- Passes a holding brake's torque, 2.3 N m, from a friction disc to a motor shaft.
- Datum: a shaft shoulder at z = 0, 16 mm across. Its edge has a 0.3 mm bevel, which leaves a flat face 15.5 mm across.
- Shaft seat: 15.02 mm across, from z = 0 to 8.5, with a 0.3 mm lead-in at its +z end and an undercut 1.3 mm long and 0.2 mm deep next to the shoulder. It has a key 3 mm wide and 6 mm long, centred at z = 4.25, whose top is 8.7 mm from the axis.
- The phenolic disc lies between z = 1.5 and 8.9. It must slide freely by 0.2 mm as the brake works, and is pushed on from the +z end. Its hole will be made 0.08 mm larger than the hub.
- Play between disc and hub: 0.8° in all, at most.
- Room: inside a 28 mm circle, since the disc needs a wall around it. A plate with a 16 mm hole starts at z = 8.9.
- Dry, up to about 100 °C, 6000 rpm.
- Yearly need: 20,000.

A square drive gives the disc four long flats to slide on. It measures 21 mm across flats with 4 mm corner radii, 26.4 mm over the corners. With 0.04 mm of clearance a side acting 6.5 mm from the middle, play is 2 x 0.04 / 6.5 rad = 0.7°.

The keyway, 8.9 mm from the axis, lies under a corner, where 3.1 mm of metal remains, and 2.2 mm at the tapered end. Under a flat it would be 1.6 and 0.65 mm.

Pressing and sintering form the square, the keyway and the lead-in in one stroke. Only the bore is ground, to 15 JS6, for a press fit about 0.02 mm tight. The key backs that fit up.

The bore has no countersink at z = 0. Its edge is broken by 0.05 mm at most, so that a ring about 0.2 mm wide bears on the shoulder, whose flat face is only 15.5 mm across. With a countersink that narrows from 16 to 15.3 mm across over 0.3 mm, the hub would have no seat: pressed home, it would go 0.23 mm too far and wedge on the shoulder's edge. The shaft's undercut leaves room for so sharp an edge, and its lead-in guides the hub on.

The hub is 8 mm long, which leaves 0.9 mm to the plate behind. At that end the flats taper over 0.8 mm, so the disc finds its way on. A 0.15 mm land keeps the punch from having a feather edge.

The part in CadQuery (millimetres):

```python
"""Brake hub."""

import cadquery as cq

HUB_EDGE = 0.05  # at most: the shaft's shoulder is flat only to 15.5 across
HUB_BORE = 15
HUB_KEY_W = 3
HUB_KEYWAY_TO = 8.9
HUB_FLATS = 21
HUB_CORNER = 4
HUB_L = 8
HUB_LEAD = 0.8


def square(flats, z):
    """The section of the brake's square drive at this size; the corners keep their centres."""
    face = cq.Sketch().rect(flats, flats).vertices().fillet(HUB_CORNER + (flats - HUB_FLATS) / 2).reset()
    return face.moved(cq.Location((0, 0, z)))


def hub_outside():
    """A corner lies on the x axis; the end that the disc meets has a lead-in, with a land for the punch."""
    land = 0.15
    lead = (
        cq.Workplane("XY")
        .placeSketch(
            square(HUB_FLATS - 2 * land, HUB_L - HUB_LEAD),
            square(HUB_FLATS - 2 * (land + HUB_LEAD), HUB_L),
        )
        .loft(ruled=True)
    )
    hub = cq.Workplane("XY").placeSketch(square(HUB_FLATS, 0)).extrude(HUB_L - HUB_LEAD).union(lead)
    return hub.rotate((0, 0, 0), (0, 0, 1), 45)


def hub_bore(d):
    """The room of the bore and its keyway."""
    keyway = cq.Workplane("XY").box(HUB_KEYWAY_TO, HUB_KEY_W, HUB_L, centered=(False, True, False))
    return cq.Workplane("XY").circle(d / 2).extrude(HUB_L).union(keyway)


# the bore's broken edge, at the face that bears on the shoulder
broken_edge = (
    cq.Workplane("XZ")
    .polyline([
        (0, 0),
        (HUB_BORE / 2 + HUB_EDGE, 0),
        (HUB_BORE / 2 - HUB_EDGE, 2 * HUB_EDGE),
        (0, 2 * HUB_EDGE),
    ])
    .close()
    .revolve(360, (0, 0), (0, 1))
)

result = hub_outside().cut(hub_bore(HUB_BORE)).cut(broken_edge)
```
